This is the lowest structural piece of a 32 kg wheeled robot. It ties together what stands on it. Datum: centre line (x) and pan axis (y, rear positive), underside 25 mm above the floor.

- M6 columns: (±160, −10), (±105, 3.5), (±105, 20.5), (0, −110), (±60, −135), (±110, 148).
- Battery cage, M5: (±115, −80), (±115, −36).
- Skids below, M5: (±52, −160), (±160, −80), (±112, 125).
- Floor sensors, on top, two M3 holes 20 apart, with an open hole between, through which the sensor looks down (its lead leaves upward): along y at (±178, −10), along x at (±116, 168).
- Battery door's lower M4 screw: enters along x at x = −180, y = −104, 39 above datum.

Keep clear of tyres 34 wide and 150 in diameter at (±155, 85), and of castors that sweep 48 mm round (±126, −162) and (±51, 170). Stay within x ±200, y −185 to 195. A skid may take 160 N. Dry shop floors. 1,000 a year.

Everything on the list except the door screw lies in one plane, so this is a flat sheet: 3 mm S235, laser-cut so that outline and holes come from one setting, then zinc-plated.

The outline is mostly what the wheels leave over. The castor corners are cut to a 50 mm radius about each stem, 2 mm outside the sweep. The wheel openings are open at the side, and their inner edge lies 4 mm from the tyre. That leaves a 33 mm wide horn on each side at the rear, which carries the rear column.

The M6 columns get 6.6 mm clearance holes. The sheet is too thin for a good M5 thread, so the skids' holes are 6.4 mm, for clinch nuts. The sensors' M3 threads are cut straight in the sheet.

For the door screw, a 16 mm wide tab is bent up on the right, with a 3 mm inside radius and a clinch nut. It saves a separate bracket.

The model, in FreeCAD:

```python
"""Chassis."""

import math
import FreeCAD as App
import Part
from FreeCAD import Vector

TRACK = 310
AXLE_Y = 85
DOOR_FIX = [(-195, -54, 203), (-180, -104, 64)]
CHASSIS_Z = 25
CHASSIS_T = 3
WHEEL_W = 34
PIVOT_X = 105
PIVOT_Y = 12
PIVOT_POST_PITCH = 17
CASTOR_SWING = 50
FRONT_CASTOR = (126, -162)
REAR_CASTOR = (51, 170)
FRONT_FEET = [(0, -110), (60, -135), (-60, -135)]
REAR_FEET = [(110, 148), (-110, 148)]
SPACER = (160, -10)
SKID_PAIRS = [(52, -160), (160, -80), (112, 125)]
BATTERY_Y = -58
CAGE_FIX_X = 115
CAGE_PITCH = 44
CLIFF_SIDE, CLIFF_REAR = (178, SPACER[1]), (116, 168)
SENSOR_PITCH = 20


def rounded(point, back, on, radius):
    """The start, middle and end of the arc that rounds a corner between two directions."""
    half = math.acos(back.dot(on)) / 2
    return point + back * (radius / math.tan(half)), point + (back + on).normalize() * (radius / math.sin(half) - radius), point + on * (radius / math.tan(half))


def outline(corners):
    """A closed wire through (point, radius) corners."""
    bends = []
    for k, (point, radius) in enumerate(corners):
        back, on = (corners[k - 1][0] - point).normalize(), (corners[(k + 1) % len(corners)][0] - point).normalize()
        bends.append(rounded(point, back, on, radius) if radius else (point, point, point))
    edges = []
    for k, (first, middle, last) in enumerate(bends):
        if corners[k][1]:
            edges.append(Part.Arc(first, middle, last).toShape())
        following = bends[(k + 1) % len(bends)][0]
        if (following - last).Length > 1e-6:
            edges.append(Part.LineSegment(last, following).toShape())
    return Part.Wire(edges)


def mirrored(points):
    """An outline that is symmetric about its first axis' zero, from its right half."""
    return [*points, *[(-p[0], *p[1:]) for p in points[::-1]]]


def both(points):
    """Places on both sides of the middle."""
    return [(side * p[0], *p[1:]) for p in points for side in (1, -1)]


UP = Vector(0, 0, 1)
LEFT = Vector(1, 0, 0)
SKIDS, PIVOT_FIX = both(SKID_PAIRS), both([(PIVOT_X, PIVOT_Y + k * PIVOT_POST_PITCH / 2) for k in (-1, 1)])
CHASSIS_FIX = both([SPACER]) + PIVOT_FIX + FRONT_FEET + REAR_FEET
WHEEL_ARCH = (WHEEL_W + 8, 140, AXLE_Y + 1)  # width, length, middle
CLEAR = {3: 3.4, 3.5: 3.8, 4: 4.5, 5: 5.5, 6: 6.6}
CLINCH_HOLE = {3: 4.2, 4: 5.4, 5: 6.4}  # a sheet that is thinner than its screw has a clinch nut


def holes(places, way, d, depth=6):
    return [Part.makeCylinder(d / 2, 2 * depth, Vector(*at) - way * depth, way) for at in places]


def square(pitch, at=(0, 0), high=None):
    return [(at[0] + a * pitch / 2, at[1] + b * (high or pitch) / 2) for a in (-1, 1) for b in (-1, 1)]


def plate(corners, thickness, *patterns):
    """A flat piece with patterns (diameter, places) of holes."""
    face = Part.Face(outline([(Vector(p[0], p[1], 0), p[2] if len(p) > 2 else 0) for p in corners]))
    tools = [tool for d, places in patterns for tool in holes(places, UP, d)]
    return face.extrude(UP * thickness).cut(tools)


CLIFF_FIX = both([at for k in (-SENSOR_PITCH / 2, SENSOR_PITCH / 2) for at in ((CLIFF_SIDE[0], CLIFF_SIDE[1] + k), (CLIFF_REAR[0] + k, CLIFF_REAR[1]))])
CAGE_FIX = square(2 * CAGE_FIX_X, (0, BATTERY_Y), CAGE_PITCH)


def door_tab(seat, level, thickness, bend, half):
    """Rises from a level plate to a seat of the battery's door."""
    x, y, z = seat
    profile = [
        (x, z + 9, 0),
        (x, level, bend),
        (x + 20, level, 0),
        (x + 20, level + thickness, 0),
        (x + thickness, level + thickness, bend - thickness),
        (x + thickness, z + 9, 0),
    ]
    face = Part.Face(outline([(Vector(u, y - half, v), radius) for u, v, radius in profile]))
    return face.extrude(Vector(0, 2 * half, 0)).cut(holes([seat], LEFT, CLINCH_HOLE[4]))


(wide, long, middle), (x, y, z) = WHEEL_ARCH, DOOR_FIX[1]
nose, bay, tail, notch = FRONT_CASTOR[0] - CASTOR_SWING, FRONT_CASTOR[1] + CASTOR_SWING, REAR_CASTOR[0] + CASTOR_SWING, REAR_CASTOR[1] - CASTOR_SWING
arch_y, inner, flank = middle - long / 2, (TRACK - wide) / 2, -x - 2 * CHASSIS_T - 2
edge = mirrored([(nose, -174, 8), (nose, bay, CASTOR_SWING), (flank, bay), (flank, -62, 30), (190, -36, 20), (190, arch_y, 4), (inner, arch_y, 6), (inner, 176, 8), (tail, 184, 4), (tail, notch, CASTOR_SWING)])
part = plate(edge, CHASSIS_T, (CLEAR[5], CAGE_FIX), (CLEAR[6], CHASSIS_FIX), (CLINCH_HOLE[5], SKIDS), (8, both([CLIFF_SIDE, CLIFF_REAR])), (3, CLIFF_FIX))
part = part.fuse(door_tab((x, y, z - CHASSIS_Z), 0, CHASSIS_T, 2 * CHASSIS_T, y - bay))

result = part.removeSplitter()
Part.show(result)
```
